A leaning brace keeps a printer's mast from swaying along the wall. This part ties the top of the brace to the mast's rear post.

Datum: the post's side face, at the height of the joint's middle.
- Post and brace are 40 x 40 mm slotted profiles whose front faces lie in one plane
- The post's side slot runs 20 mm behind that plane
- The brace leans 4.3°, away from the post going down; its front slot is 32.8 mm from the datum face at mid-height
- The gap between post and brace is 12.7 mm there and narrows upward
- Both slots take M6 nuts
- The brace goes on last, from behind the common plane
- Load along the brace 350 N, pull or push: a harder shove at the mast's top tips the machine first
- 200 a year, indoors

The two slots face different ways, so the part is an angle: one leg on the post's side, the other across the brace's front. It is laser-cut from 3.04 mm DC01 steel, bent once, tumbled and zinc plated.

Both legs are 56 mm high, with two 6.6 mm holes 26 mm apart in height. The post's holes stand upright. The brace's follow its lean, 31.8 mm from the post at the top and 33.7 mm at the bottom, so both nuts lie in the slot without forcing the brace.

In the gap, sheet and button head take 6.3 mm. At the upper screw 5.4 mm stays free, so the brace can go on after the bracket.

The load bends the front leg in its own plane, where it is stiff: at the bend, 350 N x 33 mm = 11.6 N m on a 3.04 x 56 mm section is about 7 MPa. The same moment twists the side leg, with at most 3 x 11,600 / (56 x 3.04²) = 67 MPa of shear, which sets the gauge more than the bending does.

The part in FreeCAD (millimetres):

```python
"""Brace head."""

import math
import FreeCAD as App
import Part
from FreeCAD import Vector

X, Y = Vector(1, 0, 0), Vector(0, 1, 0)
THIN, MEDIUM, STOUT = 1.52, 1.9, 3.04  # sheet gauges
BEND_R = {THIN: 1.6, MEDIUM: 2.5, STOUT: 4}
CLEAR = {3: 3.4, 4: 4.5, 5: 5.5, 6: 6.6, 8: 9}
MAST_X, MAST_Y, MAST_SPAN = -22, 430, 220  # the mast's middle in the printer, and its posts' distance from middle to middle
PROFILE = 40
REAR_Y = MAST_Y + MAST_SPAN / 2
MAST_RIGHT = MAST_X + PROFILE / 2
CROSS_ROWS = (-13, 13)
BRACE_LEAN = 4.3
BRACE_TOP_Z = 2070
BRACE_UP = Vector(-math.sin(math.radians(BRACE_LEAN)), 0, math.cos(math.radians(BRACE_LEAN)))
BRACE_TOP = Vector(MAST_RIGHT + PROFILE / 2 + 0.5, REAR_Y, BRACE_TOP_Z)
BRACE_HEAD, BRACE_HEAD_H = Vector(MAST_RIGHT, REAR_Y - PROFILE / 2, 1907), 56


def on_brace(z):
    """The middle of the brace's front slot at a height z."""
    return BRACE_TOP + BRACE_UP * ((z - BRACE_TOP_Z) / BRACE_UP.z) - Y * (PROFILE / 2)


def drill(shape, spots, out, d, depth):
    """Holes into the face that looks along out."""
    return shape.cut([Part.makeCylinder(d / 2, depth, spot, out * -1) for spot in spots])


def bent(top, right, t, z):
    """The section of a sheet bent into an L, at a height z."""
    inner = BEND_R[t]
    outer = inner + t
    diagonal = math.sqrt(0.5)

    def at(x, y):
        return Vector(x, y, z)

    def bend(r):
        return at(outer - r * diagonal, inner - r * diagonal)

    edges = [
        Part.LineSegment(at(0, top), at(0, inner)),
        Part.Arc(at(0, inner), bend(outer), at(outer, -t)),
        Part.LineSegment(at(outer, -t), at(right, -t)),
        Part.LineSegment(at(right, -t), at(right, 0)),
        Part.LineSegment(at(right, 0), at(outer, 0)),
        Part.Arc(at(outer, 0), bend(inner), at(t, inner)),
        Part.LineSegment(at(t, inner), at(t, top)),
        Part.LineSegment(at(t, top), at(0, top)),
    ]
    return Part.Face(Part.Wire([edge.toShape() for edge in edges]))


part = bent(PROFILE - 4, 44, STOUT, -BRACE_HEAD_H / 2).extrude(Vector(0, 0, BRACE_HEAD_H))
part = drill(part, [Vector(0, PROFILE / 2, z) for z in CROSS_ROWS], X * -1, CLEAR[6], STOUT)
part = drill(part, [on_brace(BRACE_HEAD.z + z) - BRACE_HEAD for z in CROSS_ROWS], Y, CLEAR[6], STOUT)

result = part
Part.show(result)
```
